A large gear wheel drives the turning head of a glass lifter through points on the head's four arms. This part is one such point. Datum: the plane on which the gear's web lies.

- The arm is box tube with 3 mm walls, 38.1 mm wide. Its outer faces are 1 mm and 32.75 mm beyond the datum.
- Two points sit side by side on each arm, 18 mm apart.
- The gear's web is 6.35 mm thick. A hardened dowel bush, 8 mm outside and 10 long, stands half in the web and half in this part. An M6 x 20 screw passes through it.
- All eight points must end in one plane and sit true to the shaft's seat, though the head is welded.
- Each takes up to 1160 N sideways at the drive's rated torque and 1770 N at its peak: its share of the torque, and an eighth of the pinion's push on the wheel's teeth.
- 480 a year.

A thread in a 3 mm tube wall would be too short, and a screw through both walls would crush the tube. A solid pin through both walls cures both, since it can be welded to each.

With 480 a year it should cost almost nothing, so it is a slice of 12.7 mm round bar of S355, sawn and welded in. Two of them, 18 mm apart, leave 5.3 mm for the weld. Only after welding is it faced, bored and tapped, in the set-up that cuts the shaft's seat, so weld distortion doesn't count.

The finished length is 32.75 mm, from the web's plane to the arm's far face. The bush's bore is 8 mm and 5 deep, leaving 2.35 mm of wall. At 1770 N it bears with 44 MPa. Below it the M6 thread runs to 17 mm, and the screw engages 8.6 mm of it. The hole is blind, so no water gets through to the far side.

The part in FreeCAD (millimetres):

```python
"""Screw boss. Welded through both walls of an arm; then faced, and bored for its dowel bush, in the set-up that cuts the shaft's seat. Drawn with the web's plane at z = 0 and the arm toward -z."""

import math
import FreeCAD as App
import Part
from FreeCAD import Vector

RIM_PLATE = 25.4
G8 = 9.728
G4 = 13.157
TAP_DRILL = {4: 3.3, 6: 5, 8: 6.8, 10: 8.5, 12: 10.2, G8: 8.8, G4: 11.8}
RIM_BACK = 11
ARM_H = 31.75
GEAR_SEAT, SEAT_PROUD = RIM_BACK + RIM_PLATE, 1  # the bosses stand proud of the arms, and are faced to this plane after welding
ARM_BACK = GEAR_SEAT + SEAT_PROUD
ARM_FRONT = ARM_BACK + ARM_H
BOSS_D = 12.7
BOSS_TAP = 17
GEAR_DOWEL = 8
GEAR_DOWEL_L = 10
DOWN = Vector(0, 0, -1)


def blind(d, depth):
    """A drilled hole that starts at z = 0 and ends in a 140 degree point."""
    point = Part.makeCone(d / 2, 0, d / 2 * math.tan(math.radians(20)), Vector(0, 0, -depth), DOWN)
    return Part.makeCylinder(d / 2, depth, Vector(0, 0, 0), DOWN).fuse(point)


def drilled(d, depth, thread=0, thread_depth=0):
    """The room of a blind hole along -z, tapped at its mouth if a thread is given."""
    hole = blind(d, depth)
    if thread:
        hole = hole.fuse(Part.makeCylinder(thread / 2, thread_depth, Vector(0, 0, 0), DOWN))
    return hole.removeSplitter()


BOSS_L = ARM_FRONT - GEAR_SEAT

boss = Part.makeCylinder(BOSS_D / 2, BOSS_L, Vector(0, 0, 0), DOWN)
boss = boss.cut(drilled(TAP_DRILL[6], BOSS_TAP + 3, 6, BOSS_TAP))
boss = boss.cut(Part.makeCylinder(GEAR_DOWEL / 2, GEAR_DOWEL_L / 2, Vector(0, 0, 0), DOWN))

result = boss.removeSplitter()
Part.show(result)
```
